This shell closes a spraying drone's centre frame from below. Datum: the frame's centre, at the height of the arms' axes; front is -y.

- The canopy's rim meets it at z = 0, 291 x 308 mm, with a recess 1 mm wide and 3.4 mm deep inside its edge.
- Four arms leave on the diagonals through 36 mm grommets, 177 mm out, half in each shell.
- The frame's bottom plate is at z = -20. M3 threads stand behind it at (±42, ±118).
- Leg sockets, 25 mm wide, come down at y = ±67, from x = ±105 outward at the bottom plate, and lean outward by 21 degrees.
- Battery leads with 12 mm plugs leave near (104, -93) and (104, -112), a pump lead near (-104, -93).
- A 7 mm lamp looks forward at z = -32.
- The battery below needs everything under z = -60.

Sun, spray and daily hosing. 400 a year.

Sun and water point to ASA, injection moulded with a 1.8 mm wall and 3 degrees of draft. The shell is 50 mm deep, which leaves the battery its room. A lip 0.8 mm thick and 3 mm high enters the canopy's recess with 0.2 mm to spare. At the arms' half holes its ends stand upright, 36 mm apart; cut round like the holes, they would overhang them by 0.25 mm and catch in the mould.

Four tapered wells reach up to the bottom plate, so the screws clamp the wells' ends straight against metal and the walls carry no clamping load. The wells are 7.6 mm wide at these ends, for a 7 mm washer.

The leads leave through 13 mm holes in the sloping sides, wide enough for the plugs. They are drilled after moulding, square to the slope, and the lamp's 7 mm hole level through the front wall, which spares side cores. Notches 29 mm wide let the leg sockets through; they also let water in, so three 4 mm holes drain the floor. The middle one is drilled through the sprue's stub.

The part in CadQuery (millimetres):

```python
"""Belly shell. Drawn seam down, as it is moulded: turned over about x, so that y and z run against the brief's and the front is at +y. The leads' holes are wide enough for their plugs."""

import math
import cadquery as cq

ARM_ANGLES = (225, 315, 45, 135)
M3_CLEAR = 3.4
FOAM_D = 36
LEG_LEN = 381
LEG_Y = 67
SPLAY = 21
TEE_FLOOR = 16
SOCKET_FLOOR = 18
COS = math.cos(math.radians(SPLAY))
SKID_Z = FOAM_D / 2
LEG_SPAN = TEE_FLOOR + LEG_LEN + SOCKET_FLOOR
DECK_Z = SKID_Z + LEG_SPAN * COS
PLATE_T, PLATE_GAP = 1.5, 37
POST_AT = (42, 118)
LEAD_HOLE_D = 13
LEAD_EXITS, PUMP_EXIT = ((104, -93), (104, -112)), (-104, -93)  # in the sloping sides, in the brief's axes
ARM_Z = DECK_Z + PLATE_T + PLATE_GAP / 2
SHELL_WALL, SHELL_DRAFT, END_Y, PANEL_W = 1.8, 3, 144, 170
SHOULDER, SHOULDER_ROUNDS, SHOULDER_BOWS = ((59, 138), (75, 154), (97, 154), (143, 108)), (12, 14, 16, 22), (65, 145.5)
BELLY_H, BELLY_STEP, BILGE_X, BILGE_ANGLE, BILGE_R = 50, 1.5, 90, 24, 40
SHOULDER_EDGE_R, PANEL_EDGE_R, SHELL_BLEND = 7, 4, 2
LIP_H = 3
LIP_T = 0.8
ARM_HOLE_D = 36
GROMMET_GROOVE = 3
LAMP_HOLE_D, LAMP_HOLE_Z = 7, -32
COLUMN_D, LEG_NOTCH_X, LEG_NOTCH_W, LEG_NOTCH_R, WEEP_D, WEEP_X = 7.6, 109, 29, 6, 4, 75
CORNER_R = sum(SHOULDER[-1]) / math.sqrt(2)
BLANK = 700  # farther out than any edge of the shell


def four(x, y):
    return [(x, y), (-x, y), (-x, -y), (x, -y)]


POSTS = four(*POST_AT)


def shoulder_plan(inset):
    """The outer long side bows outward; the inner one is straight."""
    a, b, c, d = SHOULDER
    outline = (
        cq.Workplane("XY")
        .moveTo(a[0], -a[1])
        .lineTo(b[0], -b[1])
        .lineTo(c[0], -c[1])
        .lineTo(d[0], -d[1])
        .threePointArc((SHOULDER_BOWS[1], 0), d)
        .lineTo(*c)
        .lineTo(*b)
        .lineTo(*a)
        .close()
    )
    face = cq.Face.makeFromWires(outline.val())
    for (x, y), r in zip(SHOULDER, SHOULDER_ROUNDS):
        face = face.fillet2D(r, [v for v in face.Vertices() if abs(v.X - x) + abs(abs(v.Y) - y) < 0.01])
    wire = face.outerWire()
    if inset:
        wire = wire.offset2D(-inset)[0]
    return cq.Workplane("XY").add(wire).toPending()


def seam_plate(inset):
    shoulder = shoulder_plan(inset).extrude(-LIP_H)
    return (
        cq.Workplane("XY")
        .rect(PANEL_W, 2 * (END_Y - inset))
        .extrude(-LIP_H)
        .union(shoulder)
        .union(shoulder.mirror("YZ"))
    )


def bilge_normal(side):
    angle = math.radians(BILGE_ANGLE)
    return (math.copysign(math.sin(angle), side), 0, math.cos(angle))


def shell_body(inset):
    """Belly as one solid, standing on its seam: a middle panel between two shoulders."""
    above_bilge = (
        cq.Workplane(cq.Plane(origin=(BILGE_X, 0, BELLY_H), xDir=(0, 1, 0), normal=bilge_normal(1)))
        .workplane(offset=-inset)
        .rect(BLANK, BLANK)
        .extrude(BLANK)
    )
    shoulder = (
        shoulder_plan(inset)
        .extrude(BELLY_H - inset, taper=SHELL_DRAFT)
        .cut(above_bilge)
        .edges("|Y")
        .edges(">X")
        .fillet(BILGE_R - inset)
    )

    def on_rim(e):
        along_bilge = e.geomType() == "LINE" and abs(e.tangentAt(0).y) > 0.999 and e.Center().x > SHOULDER_BOWS[0]
        return min(v.Z for v in e.Vertices()) > 1 and not along_bilge

    shoulder = shoulder.edges().filter(on_rim).fillet(SHOULDER_EDGE_R - inset)

    panel = (
        cq.Workplane("XY")
        .rect(PANEL_W, 2 * (END_Y - inset))
        .extrude(BELLY_H - BELLY_STEP - inset, taper=SHELL_DRAFT)
        .edges(">Z and |X")
        .fillet(PANEL_EDGE_R - inset)
    )

    skins = (panel.shells().val(), shoulder.shells().val())

    def where_they_meet(e):
        p = e.positionAt(0.5)
        spot = cq.Vertex.makeVertex(abs(p.x), p.y, p.z)
        return p.z > 1 and all(skin.distance(spot) < 0.01 for skin in skins)

    body = panel.union(shoulder).union(shoulder.mirror("YZ"))
    return body.edges().filter(where_they_meet).fillet(SHELL_BLEND + inset)


def arm_holes():
    """Round in the wall, and upright past the lip, so that its ends don't catch in the mould."""
    holes = cq.Workplane("XY")
    for angle in ARM_ANGLES:
        c, s = math.cos(math.radians(angle)), math.sin(math.radians(angle))
        plane = cq.Plane(origin=(CORNER_R * c, CORNER_R * s, -LIP_H), xDir=(0, 0, -1), normal=(c, s, 0))
        hole = cq.Workplane(plane).slot2D(2 * LIP_H + ARM_HOLE_D, ARM_HOLE_D).extrude(2 * GROMMET_GROOVE, both=True)
        holes = holes.add(hole)
    return holes


def belly_columns(grow):
    """The four screw wells that carry the belly shell up to the bottom plate; the shell lies seam down here."""
    depth = ARM_Z - DECK_Z + SHELL_WALL - grow
    column = cq.Solid.makeCone(COLUMN_D / 2 + grow, COLUMN_D / 2 + grow + 0.8, BELLY_H - depth)
    return cq.Workplane("XY", origin=(0, 0, depth)).pushPoints(POSTS).eachpoint(lambda loc: column.moved(loc))


def belly_openings():
    """Notches for the leg sockets, holes for the screws, and two that let wash water out."""
    base = (0, 0, ARM_Z - DECK_Z - 1)
    notches = (
        cq.Workplane("XY", origin=base)
        .pushPoints(four(LEG_NOTCH_X + LEG_NOTCH_W, LEG_Y))
        .rect(2 * LEG_NOTCH_W, LEG_NOTCH_W)
        .extrude(BELLY_H)
        .edges("|Z")
        .fillet(LEG_NOTCH_R)
    )
    screws = cq.Workplane("XY", origin=base).pushPoints(POSTS).circle(M3_CLEAR / 2).extrude(BELLY_H)
    weeps = (
        cq.Workplane("XY", origin=base)
        .pushPoints([(WEEP_X, 0), (-WEEP_X, 0)])
        .circle(WEEP_D / 2)
        .extrude(BELLY_H)
    )
    return notches.union(screws).union(weeps)


def belly_outside():
    return shell_body(0).cut(belly_columns(0)).cut(belly_openings())


def belly_room():
    return shell_body(SHELL_WALL).cut(belly_columns(SHELL_WALL))


def belly_lip():
    return seam_plate(SHELL_WALL - LIP_T).cut(seam_plate(SHELL_WALL))


def on_bilge(x, y):
    """A place on the belly's sloping underside, given in the brief's axes, with z outward."""
    depth = BELLY_H - (abs(x) - BILGE_X) * math.tan(math.radians(BILGE_ANGLE))
    return cq.Plane(origin=(x, -y, depth), xDir=(0, 1, 0), normal=bilge_normal(x))


belly = (
    belly_outside()
    .cut(belly_room())
    .union(belly_lip())
    .cut(arm_holes())
    .cut(cq.Workplane("XY").circle(WEEP_D / 2).extrude(BELLY_H))
)
for spot in (*LEAD_EXITS, PUMP_EXIT):
    belly = belly.cut(cq.Workplane(on_bilge(*spot)).circle(LEAD_HOLE_D / 2).extrude(2 * SHELL_WALL, both=True))
belly = belly.cut(
    cq.Workplane("XZ", origin=(0, END_Y, -LAMP_HOLE_Z)).circle(LAMP_HOLE_D / 2).extrude(4 * SHELL_WALL, both=True)
)

result = belly
```
